- Passes motion from a servo's pinion to the crank of the far finger in a robot gripper. That crank then turns the same way as the pinion, and opposite to the near finger's crank, which meshes with the pinion directly.
- Runs between two 3 mm acetal plates, 6 mm apart, each with a reamed 8 mm seat on the same axis.
- Meshes with a 12-tooth brass pinion at 22.02 mm and a 22-tooth acetal sector, 5 mm thick, at 32.02 mm. These lie on nearly opposite sides. Teeth are module 2 with a 25 degree pressure angle.
- Load: 163 N of tooth force at each mesh when the servo stalls against one finger. The two add up to about 330 N on the axis.
- Turns back and forth by about a third of a turn, dry and indoors.
- Quantity: 800 a year.

The centre distances leave room for 10 teeth, and teeth on so small a wheel have thin roots. At stall they see about 163 / (5 x 2 x 0.24) = 68 MPa. That is around acetal's yield but only a quarter of that of aluminium 6061-T6, so the gear is aluminium.

Gear and journals are one turned piece with hobbed teeth. There is no separate pin to fit and no bore to weaken the roots. The journals are 7.9 mm, for 0.1 mm of play in the seats, and end flush with the outer faces of the plates. Each bears 165 N on 7.9 x 3 mm, or 7 MPa, which suits acetal.

The toothed part is 5.6 mm wide, so it floats 0.2 mm each side between the plates and covers nearly the whole width of the sector. Tumbling takes off the burrs, and anodising hardens the surface that runs in the plastic.

The model, in OpenSCAD:

```openscad
// Idler.

$fn = 96;

PLATE_T = 3;
GAP = 6;  // between the plates
PLATE_FACE = GAP / 2 + PLATE_T;
SEAT = 8;
MODULE = 2;
PRESSURE_ANGLE = 25;
BACKLASH = 0.1;
IDLER_Z = 10;
GEAR_W = 5.6;
DRIVE_PLAY = 0.1;

function polar(radius, angle) = radius * [cos(angle), sin(angle)];

function degrees(angle) = angle * 180 / PI;

// Signed angle from u to v.
function turn(u, v) = atan2(cross(u, v), u * v);

// Centre of the circle through three points.
function arc_centre(a, b, c) =
    let (u = b - a, v = c - a, uu = u * u, vv = v * v)
    a + [v.y * uu - u.y * vv, u.x * vv - v.x * uu] / (2 * cross(u, v));

// Points of the arc from a through b to c, without c itself.
function arc(a, b, c) =
    let (
        centre = arc_centre(a, b, c),
        start = a - centre,
        sweep = turn(start, b - centre) + turn(b - centre, c - centre),
        steps = 2 * ceil($fn * abs(sweep) / 720)
    )
    [for (i = [0 : steps - 1])
        centre + polar(norm(start), atan2(start.y, start.x) + sweep * i / steps)];

// A spur gear with a tooth on +X, centred on XY; each involute flank is one arc.
module gear(teeth, width) {
    pitch = MODULE * teeth / 2;
    base = pitch * cos(PRESSURE_ANGLE);
    tip = pitch + MODULE;
    root = pitch - 1.25 * MODULE;
    half = degrees((MODULE * PI / 2 - BACKLASH) / (2 * pitch) + tan(PRESSURE_ANGLE)) - PRESSURE_ANGLE;
    flank = [for (r = [base, (3 * base + 2 * tip) / 5, tip])
        [r, half - degrees(tan(acos(base / r))) + acos(base / r)]];
    step = 360 / teeth;

    linear_extrude(width, center = true)
        polygon([
            for (k = [0 : teeth - 1])
                let (
                    at = k * step,
                    rising = [for (f = flank) polar(f[0], at - f[1])],
                    falling = [for (f = flank) polar(f[0], at + f[1])]
                )
                each concat(
                    arc(rising[0], rising[1], rising[2]),
                    arc(rising[2], polar(tip, at), falling[2]),
                    arc(falling[2], falling[1], falling[0]),
                    arc(falling[0], polar(root, at + step / 2), polar(base, at + step - flank[0][1]))
                )
        ]);
}

module idler() {
    union() {
        gear(IDLER_Z, GEAR_W);
        cylinder(h = 2 * PLATE_FACE, r = (SEAT - DRIVE_PLAY) / 2, center = true);
    }
}

idler();
```
